A workbench vise has its screw in an arm that stands off from the bench's front edge. Design the piece that fills the space between edge and arm at the left end.

Datum: the corner where the bench edge meets the left end cap. The piece is glued along the cap. Bench edge and arm are 92 mm high and each has two 10 mm holes, 26 deep, 65 from the cap, 22 and 70 below the top. An M12 tie rod crosses from arm to bench 177 from the cap and 32 down. The vise screw's axis is 295 from the cap, and its pad is 70 in diameter and 44 long. The vise has to open at least 130, and boards 180 wide should fit centred on the screw.

When the screw is overloaded, the arm's heel presses on the piece with 5.9 kN near the cap. Humidity varies through the year. 1,500 a year.

Opening and pad add up to 130 + 44 = 174 mm. The block is 195 wide between bench and arm, which gives 151 mm of opening. It is also 195 long. That leaves 100 mm from its end to the screw's axis, enough for a 200 mm board centred there, and 10.5 mm of wood beyond the rod's hole.

It is beech, 92 high so that it lies level with its neighbours. The grain runs from bench to arm: the heel then presses on end grain, and the side along the cap glues long grain to long grain. Spread over a third of the end, 5.9 kN is only 1 MPa.

End grain glues poorly, so two 10 mm dowels locate each end. The rod's hole is 15 mm, to let the wood swell across a 12 mm rod. The top edge facing the work is rounded 3 mm.

CAD program (OpenSCAD, mm):

```openscad
// Shoulder block.

$fn = 96;

FRAME_H = 92;
EDGE_R = 3;
BLOCK = 195;
DOWEL_D = 10;
DOWEL_L = 50;
DOWEL_DROPS = [22, 70];
BLOCK_DOWEL_Y = 65;
TIE_Y = 177;
TIE_DROP = 32;
TIE_HOLE = 13;

eps = 0.01;

// Dowel holes in the side at x, running depth along the x axis to either side of it.
module dowel_holes(x, depth) {
    for (drop = DOWEL_DROPS)
        translate([x, BLOCK_DOWEL_Y, -drop])
            rotate([0, 90, 0])
                cylinder(d = DOWEL_D, h = 2 * depth, center = true);
}

// Side view of the block, y across and z up, with its top back edge rounded.
module block_profile() {
    hull() {
        square([BLOCK, FRAME_H - EDGE_R]);
        square([BLOCK - EDGE_R, FRAME_H]);
        translate([BLOCK - EDGE_R, FRAME_H - EDGE_R])
            circle(r = EDGE_R);
    }
}

module block() {
    translate([0, 0, -FRAME_H])
        rotate([90, 0, 90])
            linear_extrude(height = BLOCK)
                block_profile();
}

// room to swell across the rod
module tie_hole() {
    translate([-eps, TIE_Y, -TIE_DROP])
        rotate([0, 90, 0])
            cylinder(d = TIE_HOLE + 2, h = BLOCK + 2 * eps);
}

difference() {
    block();
    tie_hole();
    for (x = [0, BLOCK])
        dowel_holes(x, DOWEL_L / 2 + 1);
}
```
